This wall carries the left of the robot's upper body. Datum: deck top, wall's outer face, and midway between the axles (+ is rearward).

- Deck: M5 threads 14 in, at -300, -230, 220, 320.
- Roof plate: 346 up, M4 screws 13 in, at -298 and -245.
- Nose: meets the plane -392, screws 18 in, 60 and 220 up.
- Removable rear bulkhead: plane 350, on M5-screwed guide pins 12 in, 105 and 305 up; an upright 34 x 12 connector 13 in, 55 up, on M3 screws 64 apart. Its lock hooks an 18 mm wide cam behind this wall's rear flange, 150 up; the cam's tip stops 10 in.
- Front bulkhead: 4 mm rivets at -196, 30, 140 and 250 up.
- Shutter: two 8 mm thick guides inside, turning down at the front about (-311, 265 up), with the hinges at a radius of 57; drive shaft bush 10 mm at (-215, 292 up), its pulley's set screw 17 in and turned from above; belt idler at (330, 292 up), 5 mm of adjustment.
- Outer panel: screws at -300, 20, 300, 40 and 235 up; camera at (-279, 278 up), speaker 70 mm at (-251, 110 up); marker lamp's lead, in a grommet for a 12 mm hole, at (-246, 300 up).

A hand leans with 100 N. Damp. 300 a year.

All these neighbours meet a single flat sheet or one of its edges, so the wall is one laser-cut blank of 2 mm 5052-H32, folded on four sides, with every hole cut in the same pass.

All four flanges turn inward: 24 mm on the deck, 22 under the roof plate, 28 behind the nose and 20 at the rear bulkhead. They take the screws and stiffen the edges, and the outside stays flat for the panel. The lock's cam overlaps the rear one by 10 mm. The upper front corner is rounded to 77 mm, following the shutter as it turns down.

Fifteen small holes hold the guides, close enough to keep the plastic strips straight. The idler's hole is a slot with 5 mm of travel, which tightens the belt. The rear flange is notched for the connector, and the top flange for a driver that reaches the pulley's set screw. Two windows, 150 x 150 and 230 x 150, save about 0.3 kg.

The part in FreeCAD (millimetres):

```python
"""Left wall. The origin is on the floor amid the wheels, +x is the robot's left and +y rearward: the deck's top is at z = 280, the wall's outer face at x = 256."""

import math

import FreeCAD as App
import Part
from FreeCAD import Vector

SIDE_CAMERA, SIDE_LAMP, SPEAKER = (-279, 558), (-251, 600), (-251, 390)  # (y, z)
SIDE_SCREWS = [(y, z) for y in (-300, 20, 300) for z in (320, 515)]
NOSE_SCREWS = [(s * 238, z) for s in (1, -1) for z in (340, 500)]  # (x, z); they are reached through hand holes in the front bulkhead
DECK_Z = 280
SHEET = 2
DECK = [(225, -392, 10), (256, -345, 10), (256, 366, 10), (236, 386, 10)]  # half of the outline
WALL_GROMMET = (12, 8)
FRAME_X, FRAME_TOP, FRAME_Y, FRAME_LIP = 256, 626, (-392, 350), 22  # outside of the side walls
FRAME_SCREWS = [(s * 242, y) for s in (1, -1) for y in (-300, -230, 220, 320)]
REAR_FLANGE = (20, 594)
WALL_PINS = [(244, z) for z in (385, 585)]
WALL_WINDOWS = [(-80, 420, 150, 150), (160, 420, 230, 150)]  # y, z, length, height
BULKHEAD_RIVETS = [(-196, z) for z in (310, 420, 530)]
CARGO_LINK = (243, 335)
CARGO_SOCKET = (34, 12)
CARGO_PITCH = (42, 64)
BRIDGE_SCREWS = [(s * 243, y) for s in (1, -1) for y in (-298, -245)]
SLAT_Z = 602
SLAT_R = 4
SLAT_TOP = 8
BEND_Y = -311
BEND_R = 57
RUNNER, KEEPER = (-12, -SLAT_R, 284), (SLAT_TOP + 1, 19, 296)  # edges of the two guides from the hinge line, and their lower ends
GUIDE_SCREWS, GUIDE_SCREW_Z = {RUNNER: (*range(320, -171, -70), -300), KEEPER: (320, 110, -100, -300)}, 350  # y along the roof, z in the nose
SHAFT_Y = -215
IDLER_Y = 330
SHAFT_Z = 572
BUSH_D = 10
IDLER_SLOT = 5  # travel that tightens the belt
BELT_X = 248
LID_MOTOR_W = 33
SHAFT_FLATS = (BELT_X - 9, 9 - BELT_X, -LID_MOTOR_W - 5)  # under the set screws of the pulleys and the motor
BELT_CLAMP_Y = 295
CLINCH = {4: (5.4, 7.9), 5: (6.4, 8.7)}  # hole and body of the self-clinching nuts
WALL_X = FRAME_X - SHEET
X, Y, Z = Vector(1, 0, 0), Vector(0, 1, 0), Vector(0, 0, 1)
COS45 = math.sqrt(0.5)


def prism(curves, depth):
    """Extrudes the closed outline that the curves make, in order, by the vector depth."""
    return Part.Face(Part.Wire([c.toShape() for c in curves])).extrude(depth)


def flange(a, b, way, reach, t=SHEET):
    """A leg bent square toward way. From a to b runs the outer corner, with the sheet on its left as seen from the leg's tip."""
    a, b = Vector(*a), Vector(*b)
    out = (b - a).cross(way)
    out.normalize()

    def p(u, v):
        return a + out * u + way * v

    def bend(r):
        return p((COS45 * r) - 2 * t, 2 * t - COS45 * r)

    return prism([
        Part.LineSegment(p(-3 * t, 0), p(-2 * t, 0)),
        Part.Arc(p(-2 * t, 0), bend(2 * t), p(0, 2 * t)),
        Part.LineSegment(p(0, 2 * t), p(0, reach)),
        Part.LineSegment(p(0, reach), p(-t, reach)),
        Part.LineSegment(p(-t, reach), p(-t, 2 * t)),
        Part.Arc(p(-t, 2 * t), bend(t), p(-2 * t, t)),
        Part.LineSegment(p(-2 * t, t), p(-3 * t, t)),
        Part.LineSegment(p(-3 * t, t), p(-3 * t, 0)),
    ], b - a)


def holes(places, d, depth, way):
    """Cylinders that cut a hole from each place, against way."""
    return [Part.makeCylinder(d / 2, depth, Vector(*p), -way) for p in places]


def slot(a, b, d, depth):
    """A slot of width d between the centres a and b, cut along the vector depth."""
    tip = b - a
    tip.normalize()
    edge = tip.cross(depth)
    edge.normalize()
    tip, edge = tip * (d / 2), edge * (d / 2)
    return prism([
        Part.LineSegment(a + edge, b + edge),
        Part.Arc(b + edge, b + tip, b - edge),
        Part.LineSegment(b - edge, a - edge),
        Part.Arc(a - edge, a - tip, a + edge),
    ], depth)


def rounded(box, r):
    """Rounds the four edges that run through the sheet."""
    return box.makeFillet(r, [e for e in box.Edges if abs(e.Length - SHEET) < 1e-6])


def track(offset):
    """The centre of the bend, and the y and z of a line so far outside the shutter's hinges."""
    return (BEND_Y, SLAT_Z - BEND_R), BEND_Y - BEND_R - offset, SLAT_Z + offset


def guide_holes(guide):
    _, y, z = track((guide[0] + guide[1]) / 2)
    return [(along, z) for along in GUIDE_SCREWS[guide]] + [(y, GUIDE_SCREW_Z)]


LAMP_LEAD = (SIDE_LAMP[0] + 5, SHAFT_Z + 8)  # where the marker lamp's lead comes through the wall

t, x, (front, rear) = SHEET, FRAME_X, FRAME_Y
y0, y1, z0, z1 = front + 2 * t, rear - 2 * t, DECK_Z + 2 * t, FRAME_TOP - 2 * t


def through(spots, d):
    return holes([(x, y, z) for y, z in spots], d, t, X)


r = BEND_Y - y0
corners = [Vector(WALL_X, y, z) for y, z in [(BEND_Y, z1), (y1, z1), (y1, z0), (y0 + 18, z0), (y0, z0 + 26), (y0, z1 - r)]]
curves = [Part.LineSegment(a, b) for a, b in zip(corners, corners[1:])]
curves.append(Part.Arc(corners[-1], Vector(WALL_X, BEND_Y - r * COS45, z1 - r + r * COS45), corners[0]))
wall = prism(curves, X * t)

wall = wall.fuse([
    flange((x, y1 - 6, DECK_Z), (x, DECK[1][1], DECK_Z), -X, FRAME_LIP + 2),
    flange((x, BEND_Y + 3, FRAME_TOP), (x, BELT_CLAMP_Y - 15, FRAME_TOP), -X, FRAME_LIP),
    flange((x, front, z0 + 34), (x, front, SLAT_Z - BEND_R - 8), -X, FRAME_LIP + 6),
    flange((x, rear, REAR_FLANGE[1]), (x, rear, z0 + 8), -X, REAR_FLANGE[0]),
]).removeSplitter()

cuts = []
for y, z, length, height in WALL_WINDOWS:
    cuts.append(rounded(Part.makeBox(t, length, height, Vector(WALL_X, y - length / 2, z - height / 2)), 25))
cuts.append(slot(Vector(WALL_X, IDLER_Y - IDLER_SLOT / 2, SHAFT_Z), Vector(WALL_X, IDLER_Y + IDLER_SLOT / 2, SHAFT_Z), 5.3, X * t))
cuts += through(SIDE_SCREWS, 4)
cuts += through(guide_holes(RUNNER) + guide_holes(KEEPER), 3.2)
cuts += through(BULKHEAD_RIVETS, 4.1)
cuts += through([(SHAFT_Y, SHAFT_Z)], BUSH_D)
cuts += through([LAMP_LEAD], WALL_GROMMET[0])
cuts += through([SIDE_CAMERA], 28)
cuts += through([SPEAKER], 74)
cuts += holes([(a, y, DECK_Z + t) for a, y in FRAME_SCREWS if a > 0], 5.5, t, Z)
cuts += holes([(a, y, FRAME_TOP) for a, y in BRIDGE_SCREWS if a > 0], CLINCH[4][0], t, Z)

# a driver reaches the pulley's set screw through this notch
lip = x - FRAME_LIP
cuts.append(slot(Vector(2 * lip - SHAFT_FLATS[0], SHAFT_Y, FRAME_TOP), Vector(SHAFT_FLATS[0], SHAFT_Y, FRAME_TOP), 10, Z * -t))

length, height = CARGO_SOCKET[1] + 10.4, CARGO_PITCH[0] + 10
cuts.append(rounded(Part.makeBox(length, t, height, Vector(CARGO_LINK[0] - 5 - length / 2, rear - t, CARGO_LINK[1] - height / 2)), 2))
cuts += holes([(CARGO_LINK[0], rear, CARGO_LINK[1] + s * CARGO_PITCH[1] / 2) for s in (1, -1)], 2 * 1.7, t, Y)
cuts += holes([(a, front, z) for a, z in NOSE_SCREWS if a > 0], 4, t, -Y)
cuts += holes([(a, rear, z) for a, z in WALL_PINS], 5.2, t, Y)

result = wall.cut(cuts).removeSplitter()
Part.show(result)
```
